Each corner of the cart's painted steel body has a light window that wraps round it. The opal plastic lens is 2 mm thick, as is the body's wall, and must lie flush in the window with a 0.3 mm gap. Something behind has to hold it there.

Datum: the corner's upright axis at the window's mid-height. The wall's outside has a radius of 110 mm over about 85°. The window is 44 mm high with 6 mm corner radii. It runs on straight for 19 mm past the curve at the cart's side and 8 mm at its end. A lamp board stands inside, within 86 mm of the axis, and the body is lifted off over it. Let through as much light as you can. The lens should not need screws. Windows at opposite corners are alike, the other two are mirrored. 1,200 a year.

Flush outside means the lens needs a ledge behind it, and the ledge must follow the wall. I make a closed frame of 2 mm DC01, laser-cut flat and rolled to 108 mm outside radius, so it lies against the wall's inside.

It laps the wall by 8 mm all round. That is too narrow for spot welds, which want about 16 mm in 2 mm sheet, so it is TIG-welded from inside, in short runs along its outer edge. It reaches 4 mm into the window. After the gap that leaves 3.7 mm under the lens for adhesive, and 36 of the 44 mm in height stay open to the light. The wall and the lens are equally thick, so a lens bonded to this ledge needs no fitting, but it stands proud by the film of adhesive. Press it down until that is 0.2 mm or less, and hold it there while it sets.

The frame's inside is at 106 mm, well clear of the lamp board when the body is lifted. Above and below its middle it is the same, so turned upside down it becomes its own mirror image, and one piece fits all four corners. It is painted with the body.

The model, in build123d:

```python
"""Lens frame."""

from math import asin, atan2, degrees, hypot
from build123d import *

WIDTH = 690
CORNER_R, BOW_R, BOW_FLAT = 110, 2400, 20
SKIRT_T = 2
LENS_H = 44
LENS_R = 6
LENS_SIDE = 19
LENS_END = 8
FRAME_OUT, FRAME_IN = 8, 4  # the frame's lap on the wall, and its reach into the window
SPAN = BOW_R - CORNER_R
BOW_ANGLE = degrees(asin((WIDTH / 2 - CORNER_R) / hypot(SPAN, BOW_FLAT)) - atan2(BOW_FLAT, SPAN))


def corner_band(inset, grow):
    """A piece of wall, set in from the outside, in the shape of the lens window grown all round; about the corner's centre."""
    end = Rot(0, 0, 90 - BOW_ANGLE)
    with BuildPart() as band:
        with BuildSketch():
            for r, mode in ((CORNER_R - inset, Mode.ADD), (CORNER_R - inset - SKIRT_T, Mode.SUBTRACT)):
                with BuildLine():
                    arc = CenterArc((0, 0), r, 0, 90 - BOW_ANGLE)
                    Polyline(arc @ 1, (end * Pos(r, LENS_END + grow)).position, (end * Pos(0, LENS_END + grow)).position,
                             (0, -LENS_SIDE - grow), (r, -LENS_SIDE - grow), arc @ 0)
                make_face(mode=mode)
        extrude(amount=LENS_H / 2 + grow, both=True)
        fillet([e for e in band.edges() if abs(e.length - SKIRT_T) < 0.01], LENS_R + grow)
    return band.part


with BuildPart() as frame:
    add(corner_band(SKIRT_T, FRAME_OUT))
    add(corner_band(SKIRT_T, -FRAME_IN), mode=Mode.SUBTRACT)

result = frame.part
```
